Origin under the hip axis of one leg; x outboard, y back, mm.

- The foot of a two-legged frog robot, on which everything above stands.
- A servo plate stands on it, 3 thick, centred at x 5.4, y -13.5, with tabs 9 wide at ±13 from its middle and an M3 screw between them.
- A heel upright, also 3 thick, stands at x 0, y 17.4, with tabs 4.5 wide at ±7.75 and an M3 screw between them.
- Both screws have their heads underneath. A 3 thick sole of the same outline is stuck on below with 1 thick tape, and has 7 mm holes round the heads.
- The other leg's axis is 53 away, and the feet must pass each other in walking.
- When the robot stands on this foot alone, its 3.6 N acts about 5 to 9 inboard of the origin as the hips turn, and furthest in with the feet straight.
- It should look like a frog's foot.
- Left and right are both needed: 4,000 a year in all, without moulds.

Two demands pull against each other: a broad foot to stand on, and room for the other foot. At 50.5 mm wide and centred, two feet would pass 2.5 mm apart. I move the outline 7 mm outboard, and the gap becomes 16.5 mm. The foot still reaches 12 mm inboard at the heel and 18 mm at the toes, so the weight, at 9 mm at most, stays inside it by 3 mm.

The plate is 79 mm long, with four round toes of 7 mm on narrower necks and a 19.5 mm radius heel. The notches between the toes are rounded, because a sharp inner corner starts cracks in acrylic.

Slots are 0.3 mm larger than the tabs in both directions. The tightest one keeps 1.5 mm to the heel's edge.

Laser-cut 3 mm acrylic has no upper or lower side here, so one part turned over serves the other leg.

CAD program (CadQuery, mm):

```python
"""Foot plate."""

import math
import cadquery as cq

T = 3
TAB_PLAY = 0.3  # takes sheet up to 3.3; the T-slot screws clamp it out
M3_HOLE = 3.2
SERVO_MID = 5.4  # from the shaft to the middle of the case
LUG_FACE = 21.5
HUB_AT = 29
STAND_OFF = HUB_AT - LUG_FACE  # from the lugs to the plate that the horn drives
FOOT_MID = 7
TOE_R, TOE_PITCH, TOE_Y, TOE_SIDE = 3.5, 14.5, -42.5, 2
WEB_Y, WEB_R, NECK_R = -30.5, 1.2, 5.5
HEEL_R, HEEL_Y = 19.5, 13.5
ANKLE_PLATE_W = 35
LEG_W = 20
ANKLE_TAB, HEEL_TAB = 9, 4.5  # at the ends of each plate's edge
ANKLE_TAB_PITCH, HEEL_TAB_PITCH = ANKLE_PLATE_W - ANKLE_TAB, LEG_W - HEEL_TAB
FORK = 19.5  # from the hip axis to the inside of each leg plate
BEARING_W = 4
FLANGE_T = 0.9
SPACER_T = 0.5
LUGS_Y = STAND_OFF - FORK
BEARING_Y = FORK - SPACER_T - BEARING_W
UPRIGHT_Y = BEARING_Y + FLANGE_T


def tab_seat(x, y, tab, pitch):
    """Two slots for a plate's tabs, and the hole for its screw."""
    return (
        cq.Workplane("XY")
        .center(x, y)
        .circle(M3_HOLE / 2)
        .rarray(pitch, 1, 2, 1)
        .rect(tab + TAB_PLAY, T + TAB_PLAY)
        .extrude(T)
    )


def foot_blank():
    toes = [((k - 1.5) * TOE_PITCH, TOE_Y) for k in range(4)]
    webs = [((k - 1) * TOE_PITCH, WEB_Y) for k in range(3)]
    corner_x = toes[3][0] + TOE_SIDE
    drop = TOE_Y - HEEL_Y
    flare = math.atan2(drop, corner_x) + math.acos(HEEL_R / math.hypot(corner_x, drop))
    heel_x, heel_y = HEEL_R * math.cos(flare), HEEL_Y + HEEL_R * math.sin(flare)
    half_w = corner_x + TOE_R
    necks = cq.selectors.BoxSelector((-half_w, TOE_Y + 1, 0), (half_w, TOE_Y + TOE_R, T))
    crotches = cq.selectors.BoxSelector((-half_w, WEB_Y - 1, 0), (half_w, WEB_Y + 1, T))
    return (
        cq.Workplane("XY")
        .moveTo(heel_x, heel_y)
        .threePointArc((0, HEEL_Y + HEEL_R), (-heel_x, heel_y))
        .polyline([(-corner_x, TOE_Y), *sorted(toes + webs), (corner_x, TOE_Y)], includeCurrent=True)
        .close()
        .extrude(T)
        .union(cq.Workplane("XY").pushPoints(toes).circle(TOE_R).extrude(T))
        .edges("|Z")
        .edges(necks)
        .fillet(NECK_R)
        .edges("|Z")
        .edges(crotches)
        .fillet(WEB_R)
        .translate((FOOT_MID, 0, 0))
    )


FOOT_SCREWS = [(SERVO_MID, LUGS_Y - T / 2), (0, UPRIGHT_Y + T / 2)]

result = (
    foot_blank()
    .cut(tab_seat(*FOOT_SCREWS[0], ANKLE_TAB, ANKLE_TAB_PITCH))
    .cut(tab_seat(*FOOT_SCREWS[1], HEEL_TAB, HEEL_TAB_PITCH))
)
```
